- Closes the motor room of a robot joint, holds the rotor's rear bearing and carries the brake.
- Datum: the drive housing's rear face, z = 0; z runs to the rear. The housing is 90 mm outside and 76 mm in the bore, with four M3 threads on an 83 mm circle, at 22.5° and every 90° from there.
- Bearing: 37 mm outside, from z = −3.5 to 3.5. A wave spring, 1 mm high when fitted, pushes on its outer ring from behind with 150 N.
- Brake: its face lies at z = 6, with a 31.96 mm pilot 1.3 mm long toward the motor. It also centres the encoder's read heads. Its four screws share the housing's threads.
- The motor's end turns reach z = −4.5. Three leads leave them side by side at a radius of 32 mm, near 180°, and go straight back.
- Brake torque 2.5 N m; rotor 2,500 rpm. 300 a year.

Three things must share one axis: motor bore, bearing and brake. I turn the part from 6061-T6 so that the 75.96 mm spigot, the 37 mm bearing bore and the 32 mm brake pilot can all be cut from the front in one setting.

The bearing bore is 8 mm deep: 7 for the bearing and 1 for its spring. The outer ring stays free to slide, so the spring can preload it. A lip 1.5 mm thick backs the spring, and its bore takes the brake's pilot.

The spigot reaches 3.5 mm into the housing and stops 1 mm short of the end turns. The flange is 6 mm thick with four 3.4 mm holes, through which the brake's own screws clamp brake, shield and housing together. A milled slot, 11 mm wide, comes in from the edge to a radius of 29 mm and lets the leads pass.

The part in CadQuery (millimetres):

```python
"""End shield L. Here z = 0 is the joint's nose; the drive housing's rear face, the brief's datum, lies at z = 91."""

import cadquery as cq

CLEAR = {3: 3.4}
LEAD_IN = 0.4
SLIP = 0.04
BOSS_Z = 2
SHAFT_FLANGE = 4
SEAL_WIDTH = 4
LIP = 1.5
END_TURNS, SHIELD_SPIGOT, SPRING_ROOM, LEAD_SLOT = 4.5, 3.5, 1, 11
SHIELD_ANGLES = (22.5, 112.5, 202.5, 292.5)

# diameters unless the name says otherwise
gear_length = 34
ball_bearing = ("6805", 37, 7)  # name, outside, width
stator = 76
stack = 23

can = stator + 14
shield_circle = stator + 7
brake_pilot = ball_bearing[1] - 5
lead_radius = min(stator / 2 - 4, 32)
gear_z = BOSS_Z + gear_length
seal_z = gear_z + SHAFT_FLANGE + 1
ball_z = seal_z + SEAL_WIDTH + LIP
motor_z = ball_z + ball_bearing[2]
stack_z = motor_z + 1 + END_TURNS
shield_z = stack_z + stack + END_TURNS + 1 + SHIELD_SPIGOT
rear_ball_z = shield_z - SHIELD_SPIGOT
spring_z = rear_ball_z + ball_bearing[2]
brake_z = spring_z + SPRING_ROOM + LIP

ball, spigot = ball_bearing[1] / 2, (stator - SLIP) / 2

# (radius, z) corners
end_shield_outline = [
    (ball, rear_ball_z + LEAD_IN),
    (ball + LEAD_IN, rear_ball_z),
    (spigot - 0.3, rear_ball_z),
    (spigot, rear_ball_z + 0.3),
    (spigot, shield_z),
    (can / 2 - LEAD_IN, shield_z),
    (can / 2, shield_z + LEAD_IN),
    (can / 2, brake_z - LEAD_IN),
    (can / 2 - LEAD_IN, brake_z),
    (brake_pilot / 2 + 0.3, brake_z),
    (brake_pilot / 2, brake_z - 0.3),
    (brake_pilot / 2, brake_z - LIP),
    (ball, brake_z - LIP),
]

# The motor's leads pass through this slot.
lead_slot = (
    cq.Workplane("XY")
    .center(3 - lead_radius - 15, 0)
    .rect(30, LEAD_SLOT)
    .extrude(brake_z)
    .edges("|Z")
    .fillet(2.5)
)

end_shield_holes = (
    cq.Workplane("XY")
    .polarArray(shield_circle / 2, SHIELD_ANGLES[0], 360, len(SHIELD_ANGLES))
    .circle(CLEAR[3] / 2)
    .extrude(brake_z)
)

shield = (
    cq.Workplane("XZ")
    .polyline(end_shield_outline)
    .close()
    .revolve(360, (0, 0), (0, 1))
    .cut(lead_slot)
    .cut(end_shield_holes)
)

result = shield
```
